At the tip of a drone's arm, a motor hangs below a carbon tube. This part joins the two and houses the motor's controller.

- Datum: where the tube's axis meets the motor's; X outward, Z up, in mm.
- The tube is 24 across with a 1 mm wall. It ends at X 2 and has a 4 mm upright cross hole at X -13.
- A separate clamp half closes over the tube from above. Four M3 screws come down through both at X -22 and -4, Y ±17, into the motor's flat top at Z -27.
- The controller board is fixed to the motor, its top at Z -18.4. It reaches from X -26 to 28 and is 25 wide, narrowing to 11 at the tip. Its wires leave the tube's end.
- A light window 9 × 9 sits low in the outer end. An aerial strip 8 wide stands upright at X 26. Its housing is sealed onto this part's top with silicone, from X 3 to the tip, and keeps rain out of the deck.
- The motor gives 40 N of lift and 1.2 N m.
- Rain; 80,000 a year.

The part is half a tube clamp on top and a box below. I mould it in PA6-GF30 and part the mould at the tube's axis: one half forms the trough for the tube, the other the outside and the controller's room. No slides are needed.

The trough is 24 mm across with about 2.2 mm of wall beneath, which leaves some 4 mm over the board. A half sleeve extends it inboard to X -38, so 40 mm of tube is held. A peg of almost 4 mm enters the cross hole. It sets the motor upright and backs up the clamp's grip against torque and pull.

Four columns 8.4 mm across run the full 27 mm of height. They pass the clamp's load down to the motor and relieve the thin walls.

Ahead of the tube's end the deck is open, so the wires drop to the board. A small tab there holds the aerial strip's foot, and a notch in the tip takes the light window.

CAD program (build123d, mm):

```python
"""Pod. The lower half of the tube clamp, hollow from below for the speed controller."""

from math import radians, tan
from build123d import *

ADD, CUT = Mode.ADD, Mode.SUBTRACT
UP = (0, 0, 1)
DOWN = (0, 0, -1)
RIGHT = (1, 0, 0)
LEFT = (-1, 0, 0)
FORE = (0, 1, 0)
SIDES = (1, -1)
DRAFT = 1
SHUT_OFF = 4
M3_CLEAR = 3.4
STRIP_X = 26.5
TUBE_D = 24
POD_PLAN, POD_BOTTOM, SLEEVE_X, SLEEVE_D, TUBE_END = [(-29, 16.5), (16, 16.5), (32.5, 7)], -27, -38, 30, 2
POD_SCREW_XS = (-22, -4)
POD_SCREW_Y = 17
COLUMN_D = 8.4
TUBE_PEG_X = -13
TUBE_PEG_D = 4


def at(x=0, y=0, z=0, way=UP):
    """A work plane at a point, facing one of the six directions."""
    return Plane((x, y, z), x_dir=FORE if way[0] else RIGHT, z_dir=way)


def both(half):
    """A right half and its mirror image, as one anticlockwise outline."""
    return [*half, *[(-x, y) for x, y in reversed(half)]]


def along_arm(half):
    """The same for an outline that is symmetric about X."""
    return [*[(x, -y) for x, y in half], *reversed(half)]


def grid(width, length):
    return both([(width / 2, -length / 2), (width / 2, length / 2)])


def lean(height, angle=DRAFT):
    return height * tan(radians(angle))


def inset(points, by):
    """An anticlockwise outline with each side moved inward."""
    moved = []
    for before, corner, after in zip([points[-1], *points], points, [*points[1:], points[0]]):
        a, b = [Vector(p[1] - q[1], q[0] - p[0]).normalized() for p, q in ((before, corner), (corner, after))]
        shift = (a + b) * (by / (1 + a.dot(b)))
        moved.append((corner[0] + shift.X, corner[1] + shift.Y))
    return moved


def outline(plane, points, by=0, corner=0):
    with BuildSketch(plane) as sketch:
        Polygon(*inset(points, by), align=None)
        if corner:
            fillet(sketch.vertices(), max(corner - by, 0.4))
    return sketch.sketch


def tiers(points, levels, corner, mode=ADD):
    """A body through one outline at several (height, inset) levels."""
    loft([outline(at(z=z), points, by, corner) for z, by in levels], ruled=True, mode=mode)


def pattern(planes):
    """One work plane, or a list of them for a feature that repeats."""
    return Locations(*[plane.location for plane in (planes if isinstance(planes, list) else [planes])])


def prism(planes, points, height, corner=0, draft=0, mode=ADD):
    with BuildPart() as feature:
        if draft:
            loft([outline(at(), points, 0, corner), outline(at(z=height), points, lean(height, draft), corner)], ruled=True)
        else:
            extrude(outline(at(), points, 0, corner), height, dir=UP)
    with pattern(planes):
        add(feature.part, mode=mode)


def slab(planes, width, length, height, corner=0, draft=0, mode=ADD):
    prism(planes, grid(width, length), height, corner, draft, mode)


def peg(planes, diameter, height, draft=0, mode=ADD):
    foot = (Align.CENTER, Align.CENTER, Align.MIN)
    with pattern(planes):
        if draft:
            Cone(diameter / 2, diameter / 2 - lean(height, draft), height, align=foot, mode=mode)
        else:
            Cylinder(diameter / 2, height, align=foot, mode=mode)


def bore(planes, diameter, depth, draft=0):
    peg(planes, diameter, depth, draft, CUT)


POD_SCREWS = [(x, side * POD_SCREW_Y) for x in POD_SCREW_XS for side in SIDES]
LIGHT, POD_DECK = (9, 9), 2.5
TROUGH_END = at(TUBE_END, 0, -POD_DECK, RIGHT).rotated((0, SHUT_OFF, 0))


def tube_peg(way):
    """Enters the tube's cross hole: it sets the motor upright and keeps it on the arm"""
    peg(at(TUBE_PEG_X, 0, -way[2] * (TUBE_D / 2 + 0.5), way), TUBE_PEG_D - 0.03, 2.2, 0.5)


plan, depth = along_arm(POD_PLAN), -POD_BOTTOM
with BuildPart() as trough:
    peg(at(TUBE_END, way=LEFT), TUBE_D + 4.4, 50)
    slab(at(TUBE_END - 25, 0, -7), 50, 50, 7)
    split(bisect_by=TROUGH_END, keep=Keep.BOTTOM)
with BuildPart() as room:
    tiers(plan, [(POD_BOTTOM, 2), (-POD_DECK, 2.3)], 4)
    add(trough.part, mode=CUT)
with BuildPart() as pod:
    peg(at(SLEEVE_X, way=RIGHT), SLEEVE_D, 11)
    split(bisect_by=Plane.XY, keep=Keep.BOTTOM)
    tiers(plan, [(POD_BOTTOM, lean(depth, 0.7)), (0, 0)], 4)
    add(room.part, mode=CUT)
    for x, y in POD_SCREWS:
        peg(at(x, y, way=DOWN), COLUMN_D, depth, 0.7)
        bore(at(x, y, way=DOWN), M3_CLEAR, depth, -0.5)
    bore(at(TUBE_END, way=LEFT), TUBE_D, 50)
    tube_peg(UP)
    # wire window, aerial tab and the notch for the light
    prism(at(z=-POD_DECK), along_arm([(TUBE_END - 1, 9.5), (16, 9.5), (STRIP_X - 2, 5.5)]), POD_DECK, mode=CUT)
    slab(at(STRIP_X + 1), 2, 6, 8, draft=0.5)
    slab(at(POD_PLAN[2][0], 0, POD_BOTTOM), 8, LIGHT[0] + 0.3, LIGHT[1], draft=DRAFT, mode=CUT)

result = pod.part
```
